On the robot's arm a thin flat rail travels with the telescope's 25 mm square tube and carries a cable. I need whatever holds the rail off the tube's side.

The tube has two M4 threads in that side, 28 mm apart along its middle. The rail has matching clearance holes. Its inner face should stand 18 to 22 mm off the tube, so that rail and cable pass the fixed parts beside it.

The cable drags with up to 10 N at the rail's far end, 320 mm behind the rear screw, in any direction. Outdoors, 100 a year.

Two loose spacer tubes would do the distance, but each stands on a small ring and lets the long rail rock. One solid block gives the rail a seat along its whole root.

I saw it from 20 x 12 mm flat bar in 6061-T6, so the bar's own thickness sets the 20 mm and no face needs milling. The width of 12 mm lies well within the tube's side. The length is 42 mm: the 28 mm between the screws and 7 mm beyond each.

If the cable pulls the rail's end outward, the block tips about its front edge. The moment is 10 N x 355 mm = 3.6 N m, and the rear screw is 35 mm from that edge. It pulls with about 100 N, which is little for M4.

Two 4.5 mm holes go right through, so the same screws clamp rail, block and tube.

CAD program (CadQuery, mm):

```python
"""Stay block. x runs along the tube toward the rail's far end, y = 118 is the middle of the tube's side, and z runs from the rail to the tube.
The origin is the arm's, 699 mm behind the front screw."""

import cadquery as cq

STAY_SCREW_X = (-699, -671)
STAY_BLOCK_T = 20
BOOM_Z = 118
CLEAR = {3: 3.4, 4: 4.5, 5: 5.5, 6: 6.6, 8: 9}

result = (
    cq.Workplane("XY", origin=(sum(STAY_SCREW_X) / 2, BOOM_Z, 0))
    .rect(STAY_SCREW_X[1] - STAY_SCREW_X[0] + 14, 12)
    .extrude(STAY_BLOCK_T)
    .faces(">Z")
    .workplane(origin=(0, 0, STAY_BLOCK_T))
    .pushPoints([(x, BOOM_Z) for x in STAY_SCREW_X])
    .hole(CLEAR[4])
)
```
